A drone's battery slides into its tail and is pulled out by hand for charging. This is the lower half of the battery's case, 100,000 a year. Datum: the bay's floor, on the centreline, at the case's front end.

- Bay: 24.4 mm wide; its floor ends 63 mm back, and some edges of it cross the battery's path.
- Floor window for locking: 57.2 to 60.7 mm back, 11 mm wide.
- Upper half of the case: meets this one 3.7 mm up; its ceiling is at 10.9 mm.
- Cell: 20 × 42 × 8 mm, its middle 33 mm back. It needs room to swell.
- Charge board: 21.3 × 9.4 × 0.8 mm, from 1.2 mm back, underside 2.9 mm up.
- The battery must stay in during knocks, yet come out with one fingertip and no tool.

Locking and release are the real task; the rest is a shallow box. I make both in one ABS injection moulding, since ABS is springy enough for a short latch.

The latch is a tongue of the floor, 10 mm wide, 1.65 mm thick and 20.5 mm long. Its barb drops 0.9 mm into the bay's window, ramped in front and square behind. A fingertip lifts the hooked tab at its end: with ABS at 2,200 MPa, about 5 N there raises the barb clear, at roughly 24 MPa in the root. The tab reaches past the bay's floor, so a finger can get under it, and the same hook draws the battery out.

The latch's root lies under the cell, so two long ribs carry the cell 1.45 mm above the 1 mm floor and leave the tongue room to rise. Small stops hold the cell lengthwise, and two short ribs support the charge board.

The front edge is ramped, 1 mm over 2 mm, to ride over the bay's edges. Tongues on the rim locate the upper half.

The model, in build123d:

```python
"""Battery tray. The brief's datum lies at (0, -3, 25.3) here; +y points back to the tail, and +z up."""

import math
from functools import cache
from build123d import *

WALL = 1.1
THIN = 1.0
DRAFT = 0.7
SHUT_OFF = 3.2  # lean of the edges along which a mould's halves shut on each other
INSIDE_R, ROOT_R = 0.5, 0.3  # in the inside corners of walls, and at the roots of ribs
PLAY = 0.1
SEAT = 0.05  # between pieces that lie on each other
BAY_Z = 25.3
CASE_LEAD = (2.0, 1.0)
BOARD_T = 0.8
CASE_HALF = 11.9
CASE_ENDS = (-3.0, 60.5)
CASE_Z = BAY_Z + SEAT
CASE_SEAM = 29.0
CASE_TONGUES = ((8.2, 1.0), (55.0, 6.0))  # middle and length
CELL, CELL_Y, CELL_Z = (20, 42, 8), 30.0, 27.8  # 802040 pouch with its protection board
LATCH_HALF = 5.0
LATCH_T = 1.65
LATCH_ROOT = 44.0
LATCH_BARB = (54.7, 57.3)
LATCH_DEPTH = 0.9
LATCH_END = 64.5
LATCH_HOOK = (1.2, 2.2)  # the lip that a fingertip draws the battery by
CHARGE_Z = CASE_SEAM - BOARD_T
CHARGE_ENDS = (-1.8, 7.6)
ADD = Mode.ADD
CUT = Mode.SUBTRACT
LOOSE = Mode.PRIVATE
SIDES = (1, -1)


def lean(height, draft=DRAFT):
    return height * math.tan(math.radians(draft))


def sketch(points):
    """A face through corners (x, y) or (x, y, radius)."""
    if sum(a[0] * b[1] - a[1] * b[0] for a, b in zip(points, [*points[1:], points[0]])) < 0:
        points = points[::-1]
    spots, corners, edges = [Vector(*p[:2]) for p in points], [], []
    for k, (point, spot) in enumerate(zip(points, spots)):
        if len(point) == 2:
            corners.append((spot,))
            continue
        back, ahead = (spots[k - 1] - spot).normalized(), (spots[(k + 1) % len(spots)] - spot).normalized()
        half = math.acos(back.dot(ahead)) / 2
        run = point[2] / math.tan(half)
        corners.append((spot + back * run, spot + (back + ahead).normalized() * (point[2] / math.sin(half) - point[2]), spot + ahead * run))
    for corner, following in zip(corners, corners[1:] + corners[:1]):
        if len(corner) == 3:
            edges.append(Edge.make_three_point_arc(*corner))
        if (corner[-1] - following[0]).length > 1e-6:
            edges.append(Edge.make_line(corner[-1], following[0]))
    return Face(Wire(edges))


def handed(points, side):
    return [(side * x, *rest) for x, *rest in points]


def symmetric(points):
    """The corners of the +x half, completed by their mirror images."""
    return [*points, *handed([p for p in points if p[0]], -1)[::-1]]


def rectangle(x0, x1, y0, y1, radius=0):
    return sketch([(x, y, radius) if radius else (x, y) for x, y in ((x0, y0), (x1, y0), (x1, y1), (x0, y1))])


def centred(width, length, at=(0, 0), radius=0):
    return rectangle(at[0] - width / 2, at[0] + width / 2, at[1] - length / 2, at[1] + length / 2, radius)


def feature(body, mode):
    return body if mode == LOOSE else add(body, mode=mode)


def pad(face, start, end, draft=0, mode=ADD, plane=Plane.XY):
    """Extrudes a sketch along the plane's normal from start to end; with draft it narrows toward the end."""
    body = extrude(face, abs(end - start), dir=(0, 0, 1), taper=draft, mode=LOOSE).solid()
    return feature(plane.offset(start).location * (body if end > start else body.mirror(Plane.XY)), mode)


def creases(body):
    """The edges at which two faces of a body meet at an angle."""
    beside = {}
    for face in body.faces():
        for edge in face.edges():
            beside.setdefault(edge, []).append(face)
    return ShapeList(edge for edge, faces in beside.items() if faces[0].normal_at(edge @ 0.5).get_angle(faces[-1].normal_at(edge @ 0.5)) > 20)


def across(points, half=40, mode=ADD):
    """Extrudes a side view (y, z) to both sides."""
    return pad(sketch(points), -half, half, mode=mode, plane=Plane.YZ)


def case_plan(wall=0):
    return rectangle(wall - CASE_HALF, CASE_HALF - wall, CASE_ENDS[0] + wall, CASE_ENDS[1] - wall, 1.8 - wall)


def case_nose(wall, z, up):
    """Side view of the ramp on the battery's nose, from its front face to its top (up is 1) or underside (-1) at z."""
    run, rise = CASE_LEAD
    front, level = CASE_ENDS[0] + 0.24 * wall, z - up * wall
    return [(front - run, level - up * 2 * rise), (front + run, level)]


@cache
def tray_skin(wall=0):
    floor = CASE_Z + min(wall, THIN)
    with BuildPart() as skin:
        pad(case_plan(wall), CASE_SEAM, floor, DRAFT)
        tip, foot = case_nose(min(wall, THIN), CASE_Z, -1)
        across([tip, foot, (foot[0], floor - 1), (tip[0], floor - 1)], mode=CUT)
    return skin.part


def latch_gap():
    """Cross-section of the gap that the latch lies in. Above the middle of the floor its sides lean as shut-offs."""
    half, middle = LATCH_HALF + THIN, CASE_Z + THIN / 2
    return sketch(symmetric([(half, CASE_Z), (half, middle), (half + lean(CASE_SEAM - middle, SHUT_OFF), CASE_SEAM)]))


@cache
def make_battery_tray():
    floor, top = CASE_Z + THIN, CASE_Z + LATCH_T
    with BuildPart() as room:
        add(tray_skin(WALL))
        fillet(creases(room.part).filter_by(lambda edge: edge.center().Z < CASE_SEAM - PLAY), INSIDE_R)
        # Two ribs carry the cell
        for side in SIDES:
            pad(centred(THIN + 0.2, CELL[1] + 1, (side * 7.7, CELL_Y)), floor, CELL_Z, mode=CUT)
        fillet(room.edges().filter_by(Axis.Y).filter_by(lambda edge: abs(edge.center().Z - floor) < SEAT and abs(edge.center().X) < CASE_HALF - 2 * WALL), ROOT_R)
    with BuildPart() as part:
        add(tray_skin())
        add(room.part, mode=CUT)
        for side in SIDES:
            pad(centred(3, THIN, (side * 8.2, CELL_Y + CELL[1] / 2 + 0.4 + THIN / 2)), floor, CASE_SEAM)
            pad(centred(3, THIN, (side * 8.2, CELL_Y - CELL[1] / 2 - 0.4 - THIN / 2)), floor, CASE_SEAM)
            # A rib under the charge board, and two tongues that locate the lid
            pad(rectangle(side * 3.6, side * (3.6 + THIN), CASE_ENDS[0] + 0.8, CHARGE_ENDS[1]), floor, CHARGE_Z)
            for y, length in CASE_TONGUES:
                pad(centred(THIN + 0.4, length, (side * (CASE_HALF - THIN - 0.5), y)), floor, CASE_SEAM)
                pad(centred(THIN + 0.1, length, (side * (CASE_HALF - THIN - 0.65), y)), CASE_SEAM, CASE_SEAM + 0.8)
        # The latch: a tongue of the floor, with a barb and a hooked finger tab
        pad(rectangle(-LATCH_HALF - 0.5, LATCH_HALF + 0.5, CASE_ENDS[1] - 2, LATCH_END), floor, CASE_SEAM, mode=CUT)
        hook, lip = LATCH_END - LATCH_HOOK[0], CASE_Z - LATCH_HOOK[1]
        across([(LATCH_ROOT, CASE_Z), (hook, CASE_Z, 0.4), (hook + 0.1, lip, 0.4), (LATCH_END - 0.1, lip, 0.4), (LATCH_END, top + 0.3, 0.5), (CASE_ENDS[1], top + 0.3), (CASE_ENDS[1] - 0.8, top), (LATCH_ROOT, top)], LATCH_HALF)
        across([(LATCH_ROOT - 6, floor), (LATCH_ROOT, floor), (LATCH_ROOT, top), (LATCH_ROOT - 4, top)], 7.7)
        across([(LATCH_BARB[0], CASE_Z), (LATCH_BARB[1] - 0.5, CASE_Z - LATCH_DEPTH), (LATCH_BARB[1], CASE_Z - LATCH_DEPTH), (LATCH_BARB[1], CASE_Z)], LATCH_HALF)
        for slit in (latch_gap() - rectangle(-LATCH_HALF, LATCH_HALF, CASE_Z, CASE_SEAM)).faces():
            pad(slit, -LATCH_ROOT, -LATCH_END, mode=CUT, plane=Plane.XZ)
    return part.part


result = make_battery_tray()
```
